Job: join the pull rod of a spring balancer to a stub on a robot's elbow.

Datum is the stub's axis. The stub is 40 mm in diameter and carries a spherical plain bearing, 40 × 62 mm, with an outer ring 22 mm wide and a ball 28 mm wide. The pull rod is 38.1 mm in diameter and has an M24 thread, 46 mm deep, in its end; that end sits 60 mm from the datum. When the springs are longest, the balancer's cap comes to 72 mm from the datum, so nothing wider than the rod may go there.

The pull swings between 4.3 and 11 kN with every stroke of the arm, always in the same direction. The bearing must not creep out sideways. Outdoor-grade corrosion protection isn't needed, but coolant mist is present. 400 a year.

An eye with a stud in one piece avoids a joint that could loosen under pulsing load. I cast it in 42CrMo4 and machine only what fits: both eye faces, the bore and the stud.

The eye is 26 mm thick, so the 28 mm ball stands 1 mm proud each side and the eye never rubs. Its wall is 15 mm: 11 kN over two sections of 15 × 26 mm is 14 MPa. The 62 mm seat is bored from one face, 24 mm deep, and leaves a 2 mm lip against which the ring is pressed.

The M24 stud is 40 mm long and ends in a 19.5 mm relief groove, which lets the 38 mm shoulder seat flat on the rod. That groove is the weakest section: 11 kN over 299 mm² gives 37 MPa. The shoulder is no wider than the rod and stays 12 mm short of the cap.

CAD program (build123d, mm):

```python
"""Rod end."""

import math
from collections import namedtuple
from build123d import *

STOCK = 4
LEAD_IN = 0.8
TIGHT = 0.02
PITCH = {3: 0.5, 4: 0.7, 5: 0.8, 6: 1, 8: 1.25, 10: 1.5, 12: 1.75, 14: 1.5, 16: 2, 20: 2.5, 22: 1.5, 24: 3}
TAP_DRILL = {3: 2.5, 4: 3.3, 5: 4.2, 6: 5, 8: 6.8, 10: 8.5, 12: 10.2, 14: 12.5, 16: 14, 20: 17.5, 24: 21}
WAYS = {"+X": ((1, 0, 0), (0, 1, 0)), "-X": ((-1, 0, 0), (0, -1, 0)), "+Y": ((0, 1, 0), (-1, 0, 0)), "-Y": ((0, -1, 0), (1, 0, 0)), "+Z": ((0, 0, 1), (1, 0, 0)), "-Z": ((0, 0, -1), (-1, 0, 0))}
CENTRE = ((0, 0),)


def facing(way, x=0, y=0, z=0):
    """A work plane through a point, looking that way out of the metal."""
    return Plane((x, y, z), x_dir=WAYS[way][1], z_dir=WAYS[way][0])


def both_sides(x, y=0, z=0):
    return [facing("+X", x, y, z), facing("-X", -x, y, z)]


def outline(circles):
    """The face inside a band laid anticlockwise round the circles."""
    pairs = list(zip(circles, [*circles[1:], circles[0]]))
    normals = [math.atan2(b[1] - a[1], b[0] - a[0]) - math.acos((a[2] - b[2]) / math.dist(a[:2], b[:2])) for a, b in pairs]
    rim = lambda c, t: Vector(c[0] + c[2] * math.cos(t), c[1] + c[2] * math.sin(t))
    edges = []
    for k, (a, b) in enumerate(pairs):
        sweep = (normals[k] - normals[k - 1]) % math.tau - math.tau * (a[2] < 0)
        edges += [Edge.make_three_point_arc(rim(a, normals[k - 1]), rim(a, normals[k] - sweep / 2), rim(a, normals[k])), Edge.make_line(rim(a, normals[k]), rim(b, normals[k]))]
    return Face(Wire(edges))


def half_section(profile):
    """The sketch of a round piece from (diameter, height) points; a third number rounds that corner."""
    half = Face(Wire.make_polygon([(p[0] / 2, 0, p[1]) for p in profile]))
    for d, z, r in (p for p in profile if len(p) == 3):
        half = half.fillet_2d(r, [half.vertices().sort_by_distance((d / 2, 0, z))[0]])
    return half


def turned(profile, on=Plane.XY):
    return Solid.revolve(half_section(profile), 360, Axis.Z).moved(on.location)


Cut = namedtuple("Cut", "kind on spots d depth inner", defaults=[0])
HOLE_KINDS = ("tooling", "drill", "ream", "tap")


def faced(on, d, inner=0, high=STOCK + 1, spots=CENTRE):
    """A flat face or spot face, d across, cleared to that height above the plane; inner is the opening in its middle."""
    return Cut("face", on, spots, d, high, inner)


def seat(on, d, depth, cored=0, spots=CENTRE):
    """A bore d across with a lead-in, here 0.02 under the ring's size for a press fit; cored is the size of the hole before."""
    return Cut("seat", on, spots, d, depth, cored)


def recess(on, d, depth, cored=0, spots=CENTRE):
    return Cut("recess", on, spots, d, depth, cored)


def cutter(cut):
    """The profile of the metal that a feature takes away."""
    d, depth = cut.d, cut.depth
    if cut.kind == "face":
        return [(0, 0), (d, 0), (d, depth), (0, depth)]
    if cut.kind == "seat":
        return [(0, -depth), (d, -depth), (d, -LEAD_IN), (d + 2 * LEAD_IN, 0), (0, 0)]
    if cut.kind == "spigot":
        return [(d, -depth), (cut.inner, -depth), (cut.inner, 0), (d - 2 * LEAD_IN, 0), (d, -LEAD_IN)]
    if cut.kind == "recess":
        return [(0, -depth), (d, -depth), (d, 0), (0, 0)]
    if cut.kind in ("drill", "tooling"):
        return [(0, -depth - 0.3 * d), (d, -depth), (d, 0), (0, 0)]
    if cut.kind == "ream":
        return [(0, -depth - 0.3 * (d - 0.3)), (d - 0.3, -depth), (d, -depth), (d, 0), (0, 0)]
    core, deep = TAP_DRILL[d], depth + 3 * PITCH[d]
    return [(0, -deep - 0.3 * core), (core, -deep), (core, -depth), (d, -depth), (d, 0), (0, 0)]


def places(on, spots=CENTRE, lift=0):
    return [on.location * Pos(u, v, lift) for u, v in spots]


def chips(cut):
    if cut.kind in ("skim", "pad"):
        return [Solid.extrude(outline(cut.spots), (0, 0, cut.depth)).moved(cut.on.location)]
    return [turned(cutter(cut), Plane(place)) for place in places(cut.on, cut.spots)]


def machine(cuts):
    """Cuts the features into the part that is being built."""
    holes = [cut for cut in cuts if cut.kind in HOLE_KINDS]
    for batch in filter(None, [*([cut] for cut in cuts if cut.kind not in HOLE_KINDS), holes]):
        add([solid for cut in batch for solid in chips(cut)], mode=Mode.SUBTRACT, clean=False)


def joined(*solids):
    """Bodies joined in turn; (body, radius) blends the corner where it meets what is there."""
    with BuildPart() as part:
        for solid, blend in (entry if isinstance(entry, tuple) else (entry, 0) for entry in solids):
            add(solid, clean=False)
            if blend:
                fillet(part.edges(Select.NEW), blend)
    return part.part


ROD_END_NECK = 60
Stud = namedtuple("Stud", "d relief long groove shoulder")
EYE_STUD, EYE_FACES = Stud(24, 19.5, 40, 5, 38), both_sides(13)
ROD_END_CUTS = [*[faced(on, 100, high=12) for on in EYE_FACES], recess(EYE_FACES[0], 56, 27), seat(EYE_FACES[0], 62 - TIGHT, 24, 56)]


def studded(stud, z, end):
    """The profile of a bar that runs from z to end, with a threaded stud below it."""
    d, relief, long, groove, shoulder = stud
    return [(0, z - long), (relief, z - long), (d, z - long + (d - relief) / 2), (d, z - groove), (relief, z - groove), (relief, z), (shoulder, z), (shoulder, end), (0, end)]


def rod_end_skin(shank):
    return joined(turned([(0, -16), (92, -16, 3), (93, 0), (92, 16, 3), (0, 16)], facing("+X")), turned(shank))


skin = rod_end_skin(studded(EYE_STUD, -ROD_END_NECK, -36))
rooms = []
cuts = ROD_END_CUTS

with BuildPart() as part:
    add(skin, clean=False)
    for room in rooms:
        add(room, mode=Mode.SUBTRACT, clean=False)
    machine(cuts)

result = part.part
```
